Side wall of a fume filter, through which its cartridges are changed. x is from the wall's middle, z from the floor.

- It closes the housing between corner lips at x = ±500, from the base at z = 1,106 to the roof at z = 2,794. Decks inside meet it at z = 2,200 and 2,500.
- Four cartridges, 325 mm across and 800 mm long, hang under the lower deck at x = ±230. Lugs at their tops reach 192 mm from their middles, along x. Each is lowered 30 mm and drawn straight out.
- The door is 920 mm square, centred at z = 1,755. Its seal, 15 mm wide, runs on a square of 890 mm.
- Two hinges are welded on at x = -470, z = 1,455 and 2,055.
- Two latches have M6 screws at x = 480, 25 mm above and below z = 1,455 and 2,055.
- Suction inside: up to 3 kPa.
- 30 a year.

A lowered cartridge fills z = 1,370 to 2,170, and the pair reaches x = ±422 at the lugs. The opening is 860 mm square with 10 mm corners. It clears them by 15 mm above, 45 mm below and 8 mm at the sides, and leaves a 30 mm lap behind the door. The seal lies wholly on that lap, 7.5 mm from the edge.

Suction presses the door on with 0.89² x 3,000 = 2.4 kN, or 0.67 N on each millimetre of seal. The weakest strip is below the opening, where the seal lies 204 mm above the base. In 3 mm sheet the seal's force alone gives up to 0.67 x 204 / 1.5 = 91 N/mm². S235 bears that, but the strip may bow by a few millimetres, so the seal is to be tested there.

The latches' screws need more thread than the sheet offers, so there are four 8.7 mm holes for self-clinching M6 nuts.

The wall is one flat laser-cut sheet. The nuts are pressed in before it is welded to the housing and painted.

CAD program (CadQuery, mm):

```python
"""Filter door side."""

import cadquery as cq

CLINCH = {4: 5.4, 5: 6.4, 6: 8.7}  # holes for self-clinching nuts
SHEET = 3
WALL = 6

FILTER_D = 1100
FILTER_Z = 1100
FILTER_TOP = 2800
FILTER_LIP = 50
FILTER_DOOR = 920
FILTER_DOOR_Z = 1755
DOOR_LAP = 30
LATCHES = [(480, -300), (480, 300)]
LATCH_SCREWS = [(0, -25), (0, 25)]

FILTER_WALL_Z = (FILTER_Z + WALL, FILTER_TOP - WALL)
LATCH_HOLES = [(u + a, v + b) for u, v in LATCHES for a, b in LATCH_SCREWS]

panel = (
    cq.Workplane("XZ", origin=(0, 0, sum(FILTER_WALL_Z) / 2))
    .rect(FILTER_D - 2 * FILTER_LIP, FILTER_WALL_Z[1] - FILTER_WALL_Z[0])
    .extrude(SHEET / 2, both=True)
)

door_plane = cq.Workplane("XZ", origin=(0, 0, FILTER_DOOR_Z))
window = (
    door_plane
    .rect(FILTER_DOOR - 2 * DOOR_LAP, FILTER_DOOR - 2 * DOOR_LAP)
    .extrude(20, both=True)
    .edges("|Y")
    .fillet(10)
)
holes = door_plane.pushPoints(LATCH_HOLES).circle(CLINCH[6] / 2).extrude(20, both=True)

result = panel.cut(window).cut(holes)
```
